Users top up a laboratory chiller through a neck in its top. The neck needs a cover that lifts off with one hand.

- The neck is a steel tube, 70 mm outside and 67 mm inside. Its rim stands 9 mm above the cabinet's top.
- The cabinet's top has a hole of 90 mm round the neck. A rubber collar on the neck closes this hole from below, 1 mm under the cabinet's top, and keeps spills out of the cabinet. Drips that fall on the cover should not run into the neck.
- Air must pass in and out as the level changes, since the tank is not built for pressure.
- The cover must stay in place when the unit is nudged, but needs no seal and no lock.
- Water and glycol at up to 70 °C stand below it, and their vapour reaches it.
- 1,500 a year, with little money for tooling.

A cap that simply rests in the neck needs no thread, hinge or seal. A spigot reaches 9 mm into the tube with 0.6 mm of play a side at its root, so it cannot slide off but lifts out freely.

Outside the neck a skirt, 78 mm across, hangs down 9 mm and ends level with the cabinet's top. Drips leave at its lower edge, outside the tube. A 2 mm hole in the middle vents the tank; I accept that a stray drop may enter there.

Polypropylene bears glycol and 70 °C. Turning the cap from 80 mm bar would make chips of most of the plastic, 1,500 times a year, so a mould is worth its price. I keep it simple: all shapes release along one axis, with no slides, and the mould parts at the widest edge.

The top is 2 mm thick. Spigot and skirt taper toward their tips, to 1.2 and 1.6 mm, which gives draft. A 1.5 mm radius rounds the upper edge for the fingers.

The model, in CadQuery:

```python
"""Fill cap. Z = 0 is its upper face, 11 mm above the cabinet's top."""

import cadquery as cq

NECK_D = 70
NECK_WALL = 1.5
CAP_D = 78
CAP_H = 11
CAP_WALL = 2

r, plug = CAP_D / 2, NECK_D / 2 - NECK_WALL - 0.6

# the skirt sheds drips; the spigot sits in the neck
cap = (
    cq.Workplane("XZ")
    .polyline([
        (1, 0), (1, -CAP_WALL),
        (plug - 1.7, -CAP_WALL), (plug - 1.5, -CAP_H), (plug - 0.3, -CAP_H), (plug, -CAP_WALL),
        (r - 2.5, -CAP_WALL), (r - 2.3, -CAP_H), (r - 0.7, -CAP_H), (r, -CAP_WALL),
        (r - 0.1, 0),
    ])
    .close()
    .revolve(360, (0, 0, 0), (0, 1, 0))
    .faces(">Z")
    .edges(cq.selectors.RadiusNthSelector(-1))
    .fillet(1.5)
)

result = cap
```
